Design the 609.6 mm long bar of a strut system, 41.3 mm square outside, which holds pipes and conduit in damp buildings; 20,000 are needed a year, each under 0.7 kg and fit to be cut on site without repainting. Measured from the open face, channel nuts 35 mm long and 20 mm wide enter a central 22.2 mm mouth, turn crosswise and pull on two lip tips 7.1 mm inside, while the opposite face is fixed by 12.7 mm bolts on its centre line, the first 25.4 mm from one end and the rest every 50.8 mm, each with about 16 mm of lengthwise adjustment and a 34 mm square washer inside. Hung from its end fixings, up to 575 mm apart, it carries 2.2 kN spread along it or 1.1 kN on one nut, and may sag 1/240 of the span.

Low mass and bare cut ends point to aluminium, and the hooked lips need tighter inside corners than bent sheet of this wall allows. I therefore extrude the section in 6063-T6, saw it to length and mill the slots.

A 2.66 mm wall leaves 35.98 mm inside for the 35 mm nut; walls over 3.15 mm would block it. Each lip takes 550 N at 6.9 mm from the middle of the side wall. Spread over 40 mm of length, that bends the metal to about 80 MPa, against a yield of 170 MPa. The lip roots have 1.5 mm inside radii, and the tips are fully round to sit in the nut's grooves.

Twelve slots, 28.6 × 14.3 mm, give a 12.7 mm bolt 15.9 mm of travel.  A 0.3 mm chamfer on both slot rims keeps burrs from under the support and washer. The inside back corners are only 0.5 mm in radius, so the 34 mm washer lies flat.

The model, in build123d:

```python
"""Channel. Extruded channel along y, shoulders on z = 0, slotted back uppermost."""

from build123d import *

WIDTH = 41.3
HEIGHT = 41.3
WALL = 2.66  # 12 gauge
MOUTH = 22.2  # 7/8 in between the lips
LIP_DEPTH = 7.1  # 9/32 in from shoulder to tip
BACK_INSIDE_R = 0.5
LIP_INSIDE_R = 1.5  # the root that carries a channel nut's pull
LIP_OUTSIDE_R = 3.5
SLOT_LENGTH = 28.6
SLOT_WIDTH = 14.3
SLOT_PITCH = 50.8
SLOT_COUNT = 12
EDGE_BREAK = 0.3  # both rims of each slot, so that the support and the washer seat on no burr
LENGTH = SLOT_COUNT * SLOT_PITCH  # 2 ft, cut midway between slots

on_base = (Align.CENTER, Align.MIN)
tip_r = WALL / 2
with BuildPart() as channel:
    with BuildSketch(Plane.XZ) as profile:
        # Back, sides and shoulders
        Rectangle(WIDTH, HEIGHT, align=on_base)
        offset(amount=-WALL, mode=Mode.SUBTRACT)
        # Lip returns, with the mouth between them
        Rectangle(MOUTH + 2 * WALL, LIP_DEPTH - tip_r, align=on_base)
        Rectangle(MOUTH, LIP_DEPTH, align=on_base, mode=Mode.SUBTRACT)
        # Corners of the lips and of the back
        fillet(profile.vertices().group_by(Axis.Y)[1], LIP_INSIDE_R)
        fillet(profile.vertices().group_by(Axis.Y)[0], LIP_OUTSIDE_R)
        fillet(profile.vertices().group_by(Axis.Y)[-2], BACK_INSIDE_R)
        fillet(profile.vertices().group_by(Axis.Y)[-1], BACK_INSIDE_R + WALL)
        # Round tips, on which the grooves of a channel nut sit
        with Locations((0, LIP_DEPTH - tip_r)), GridLocations(MOUTH + WALL, 0, 2, 1):
            Circle(tip_r)
    extrude(amount=LENGTH / 2, both=True)

    # One row of slots along the back; milled, as the shop's punches take only sheet
    with BuildSketch(Plane.XY.offset(HEIGHT)):
        with GridLocations(0, SLOT_PITCH, 1, SLOT_COUNT):
            SlotOverall(SLOT_LENGTH, SLOT_WIDTH, rotation=90)
    extrude(amount=-WALL, mode=Mode.SUBTRACT)
    back_faces = channel.faces().filter_by(Plane.XY).sort_by(Axis.Z)[-2:]
    chamfer([edge for face in back_faces for rim in face.inner_wires() for edge in rim.edges()], EDGE_BREAK)

result = channel.part
```
